- Closes the belly of a toy quadcopter and carries its battery. Opened at every charge, only with a tool. 100,000 a year.
- Coordinates (mm): craft's middle on the floor, y rearward, z up.
- Opening: 23.2 wide, y = -23.6 to 19.8, corners R1.5, with a lobe 5.8 wide round (0, -27). Belly surface z = 8.6, frame floor 1 thick. Behind the opening, two posts begin at y = 22.2.
- Steel M1.6 nut at (0, -27), underside z = 13.6; its boss ends at z = 11.6. Screw supplied: head 3.2 x 1.3, length 5, of which the last 1.8 is threaded, the rest a 1.1 neck. It must stay with the door.
- Battery: 20 wide, 7 thick, y = -13.75 to 17.75, underside z = 10.1, pressed down by foam. Its front 4.5 is a 3.6 thick circuit board that must not take thrust.
- Ahead of the battery its plug lies stowed, joined to its socket: together x = -4.9 to 7.2, y = -22.3 to -15.9, underside z = 10.
- Load: 26 N from the battery in a 1 m fall.
- Air should get in ahead of the battery.

A flat plate this long would sag under the battery, so the door is a shallow tray. Side rails about 1.1 mm thick rise to z = 13.2, and the battery lies on three lengthwise ribs. A cross rib stops the pouch itself, below its circuit board.

ABS, injection moulded, gives the rails and ribs in one shot. The rear hooks in with a tongue 12 mm wide and 1.1 mm thick, which ends just ahead of the posts and lies over the frame's floor. It carries about 16 N of the 26 N. The floor rises toward the tail, so the tongue bears near its end; at a lever of 2 mm that is 6 x 16 x 2 / (12 x 1.1²) = 13 MPa, low for ABS.

At the front, 1.2 mm of plastic takes the screw's head in a counterbore. The hole is 1.3 mm: the 1.6 mm thread is driven through once, and then the neck turns freely and the screw can't drop out.

Four slots ahead of the pouch let air in. The door clears its opening by 0.15 mm.

The part in CadQuery (millimetres):

```python
"""Battery door."""

import math
import cadquery as cq

SEAM = 20  # where frame and covers meet
RIB = 1.1
DRAFT = 1.5
TAIL_Y = 37.5
HOOD = [(-38, 8.2), (-35, 10.2), (-31, 12.1), (-25, 13.9), (-15, 15.2), (-5, 15.8), (7, 15.5), (18, 14.4), (27, 13), (31, 12.3)]  # y and half width
BELLY = [(10.2, 3.8), (10.9, 4), (11.4, 4.3), (11.4, 4.4), (11.4, 4.4), (11.4, 4.4), (11.4, 4.4), (11.4, 4.4), (10.4, 4), (9.4, 3.6)]  # depth below the seam and fullness at the same rows
BELLY_Z = SEAM - BELLY[4][0]
POWER_AT = (-0.4, -19.1, 10)
CELL, CELL_END, CELL_AT, PROTECTION = (20, 31.5, 7), 4.5, (0, 2, 10.1), (18.5, 3.6)  # high-rate pouch cell 702030, and width and height of its protection board
CELL_FRONT = CELL_AT[1] - CELL[1] / 2
CELL_PLAY = 0.3
SHOULDER_Y = CELL_FRONT + CELL_END - 0.2
SHOULDER_LEAD = 0.4
GUIDE_X = 7.5
DOOR_W, DOOR_FROM, DOOR_TO, DOOR_T, DOOR_GAP, DOOR_R = 23.2, -23.6, 19.8, 1, 0.15, 1.5
RAIL_TOP, RAIL_Y, DOOR_RIBS = 13.2, (-17, 14), (-5, 0, 5)  # the door is a tray: its side rails make it stiff, and the cell lies on its ribs
HOOK_W, HOOK_L, HOOK_Z = 12, 2.2, (10, 11.1)  # the door's tongue, over the frame
DOOR_SCREW_Y, DOOR_EAR_D, DOOR_EAR_TOP, DOOR_EAR_T = -27, 5.8, 11.6, 1.2
VENTS, VENT_Y, VENT = (-4.5, -1.5, 1.5, 4.5), -17.5, (7, 1.2)  # ahead of the pouch
DOOR_HOLE_D = 1.3
DOOR_HEAD = (3.2, 1.3)


def even(rows, count):
    """Rows at even steps, on curves that pass through the given ones and never overshoot them."""
    steps = [math.hypot(b[0] - a[0], max(abs(v - u) for u, v in zip(a[1:3], b[1:3]))) for a, b in zip(rows, rows[1:])]
    rates = [[(v - u) / h for u, v in zip(a, b)] for a, b, h in zip(rows, rows[1:], steps)]
    slopes = [rates[0], *([2 * p * q / (p + q) if p * q > 0 else 0 for p, q in zip(a, b)] for a, b in zip(rates, rates[1:])), rates[-1]]
    out = []
    for i in range(count):
        s, k = i * sum(steps) / (count - 1), 0
        while k < len(steps) - 1 and s > steps[k]:
            s, k = s - steps[k], k + 1
        t, h = s / steps[k], steps[k]
        out.append([(1 + 2 * t) * (1 - t) ** 2 * a + t * (1 - t) ** 2 * h * p + t * t * (3 - 2 * t) * b + t * t * (t - 1) * h * q for a, b, p, q in zip(rows[k], rows[k + 1], slopes[k], slopes[k + 1])])
    return out


def arch(x, wide, high, full, *, base, draft, spans):
    """A curve across X, from wide to -wide, that hangs from base. full: 2 an ellipse, 4 nearly square."""
    lean, fine = min(draft * high, 0.6 * wide), []
    for k in range(401):
        turn = k * math.pi / 400
        rise = math.sin(turn) ** (2 / full) if 0 < k < 400 else 0
        y = (wide - lean * rise) * math.copysign(abs(math.cos(turn)) ** (2 / full), math.cos(turn))
        fine.append(cq.Vector(x, y, base - rise * high))
    run = [0]
    for a, b in zip(fine, fine[1:]):
        run.append(run[-1] + (b - a).Length)
    points, i = [fine[0]], 0
    for k in range(1, spans):
        s = run[-1] * k / spans
        while run[i + 1] <= s:
            i += 1
        points.append(fine[i] + (fine[i + 1] - fine[i]) * ((s - run[i]) / (run[i + 1] - run[i])))
    points.append(fine[-1])
    ways = [cq.Vector(0, -lean, -way * high).normalized() * (run[-1] / spans) for way in (1, -1)]
    return cq.Edge.makeSpline(points, tangents=ways, parameters=list(range(spans + 1)), scale=False)


def flowing(rows, wall, count, dome, spans):
    """A smooth half body along X through rows (x, half width, height, fullness), which reaches a little past its base.
    dome: the x at which it closes. With a wall, it is the room inside."""
    def inside(x, column):
        return min(row[column] - math.sqrt(wall ** 2 - (row[0] - x) ** 2) for row in fine if abs(row[0] - x) <= wall)
    past = 0.2 + wall / 5
    x, wide, high, full = rows[-1]
    rows = rows + [(x + (dome - x) * (1 - f ** 3) ** 0.45, wide * f, high * f, full) for f in (0.93, 0.8, 0.6, 0.4, 0.25)]
    if wall:
        fine = even(rows, 600)
        end = fine[-1][0] - wall
        rows = [(x, inside(x, 1), inside(x, 2), full) for x, wide, high, full in fine[::-6][::-1] if x <= end]
    rows = [(x, wide, high + past, full) for x, wide, high, full in even(rows, count)]
    near = [(rows[max(k - 1, 0)], rows[min(k + 1, count - 1)]) for k in range(count)]
    steep = [min(math.hypot(1, abs(b[1] - a[1]) / (b[0] - a[0])), 4) for a, b in near]
    curves = [arch(*row, base=SEAM + past, draft=math.tan(math.radians(DRAFT)) * s, spans=spans) for row, s in zip(rows, steep)]
    return cq.Solid.makeLoft([cq.Wire.assembleEdges([curve, cq.Edge.makeLine(curve.endPoint(), curve.startPoint())]) for curve in curves])


def body_skin(wall=0):
    """The body below the seam, or the room inside it."""
    rows = [(y, wide, *lower) for (y, wide), lower in zip(HOOD, BELLY)]
    body = flowing(rows, wall, 34, dome=TAIL_Y, spans=14)
    return cq.Workplane(obj=body.rotate(cq.Vector(0, 0, 0), cq.Vector(0, 0, 1), 90))


def block(x, y, z):
    """A box between the given limits."""
    return cq.Workplane("XY", origin=(x[0], y[0], z[0])).box(x[1] - x[0], y[1] - y[0], z[1] - z[0], centered=False)


def rib(x, y, z0, z1):
    """A rib between the given limits at z0, with draft toward z1."""
    return cq.Workplane("XY", origin=(sum(x) / 2, sum(y) / 2, z0)).rect(x[1] - x[0], y[1] - y[0]).extrude(z1 - z0, taper=0.6)


def rounded(width, y0, y1, r, z0, z1, taper):
    """A round-cornered block between the given limits, drawn out along z with draft."""
    outline = cq.Sketch().rect(width, y1 - y0).vertices().fillet(r)
    return cq.Workplane("XY", origin=(0, (y0 + y1) / 2, z0)).placeSketch(outline).extrude(z1 - z0, taper=taper)


def door_outline(inset, z0, z1):
    """The battery door without its ear, drawn out along z with draft."""
    return rounded(DOOR_W - 2 * inset, DOOR_FROM + inset, DOOR_TO - inset, DOOR_R - inset, z0, z1, 0.6)


def door_ear(inset):
    d = DOOR_EAR_D - 2 * inset
    return cq.Workplane("XY", origin=(0, DOOR_SCREW_Y + 3, BELLY_Z - 1)).slot2D(6 + d, d, 90).extrude(DOOR_EAR_TOP - BELLY_Z + 1, taper=0.6)


def across(points, x0, x1):
    """An outline in y and z, drawn out along x."""
    return cq.Workplane("YZ").workplane(offset=x0).polyline(points).close().extrude(x1 - x0)


def make_battery_door():
    cell_z, side_x = CELL_AT[2], CELL[0] / 2 + CELL_PLAY
    front, back, bar = DOOR_FROM + DOOR_GAP + RIB, DOOR_TO - DOOR_GAP - RIB, cell_z + (CELL[2] - PROTECTION[1]) / 2 - 0.2

    room = rounded(2 * side_x - 0.08, front, back, DOOR_R / 2, BELLY_Z, RAIL_TOP + 1, -0.6)
    room = room.intersect(body_skin(DOOR_T))
    for x in DOOR_RIBS:
        room = room.cut(rib((x - RIB / 2, x + RIB / 2), (SHOULDER_Y - 0.5, back + 1), BELLY_Z, cell_z))
    room = room.cut(across([(SHOULDER_Y - RIB, BELLY_Z), (SHOULDER_Y, BELLY_Z), (SHOULDER_Y, bar - SHOULDER_LEAD), (SHOULDER_Y - SHOULDER_LEAD, bar), (SHOULDER_Y - RIB, bar)], -DOOR_W, DOOR_W))
    room = room.cut(block((POWER_AT[0] + 1, GUIDE_X - 1), (POWER_AT[1] - RIB / 2, POWER_AT[1] + RIB / 2), (BELLY_Z, POWER_AT[2])))  # under the stowed plug

    door = door_outline(DOOR_GAP, BELLY_Z - 1, RAIL_TOP).union(door_ear(DOOR_GAP))
    door = door.cut(across([(DOOR_FROM - 1, DOOR_EAR_TOP), (front + 1, DOOR_EAR_TOP), (RAIL_Y[0], RAIL_TOP), (RAIL_Y[1], RAIL_TOP), (back - 0.5, HOOK_Z[1]), (DOOR_TO + 1, HOOK_Z[1]), (DOOR_TO + 1, SEAM), (DOOR_FROM - 1, SEAM)], -DOOR_W, DOOR_W))
    door = door.intersect(body_skin()).cut(room)
    door = door.union(across([(back + 0.5, HOOK_Z[0]), (DOOR_TO + HOOK_L - 0.4, HOOK_Z[0]), (DOOR_TO + HOOK_L, HOOK_Z[0] + 0.3), (DOOR_TO + HOOK_L, HOOK_Z[1]), (back + 0.5, HOOK_Z[1])], -HOOK_W / 2, HOOK_W / 2))

    vents = cq.Workplane("XY", origin=(0, 0, BELLY_Z - 1)).pushPoints([(x, VENT_Y) for x in VENTS]).slot2D(*VENT, 90).extrude(3)
    head_r, head_z = (DOOR_HEAD[0] + 0.4) / 2, DOOR_EAR_TOP - DOOR_EAR_T
    deep = head_z - (BELLY_Z - 1)
    head = cq.Solid.makeCone(head_r, head_r + deep * math.tan(math.radians(1)), deep, cq.Vector(0, DOOR_SCREW_Y, head_z), cq.Vector(0, 0, -1))
    hole = cq.Workplane("XY", origin=(0, DOOR_SCREW_Y, BELLY_Z)).circle(DOOR_HOLE_D / 2).extrude(DOOR_EAR_TOP + 1 - BELLY_Z)
    return door.cut(vents).cut(cq.Workplane(obj=head)).cut(hole)


result = make_battery_door()
```
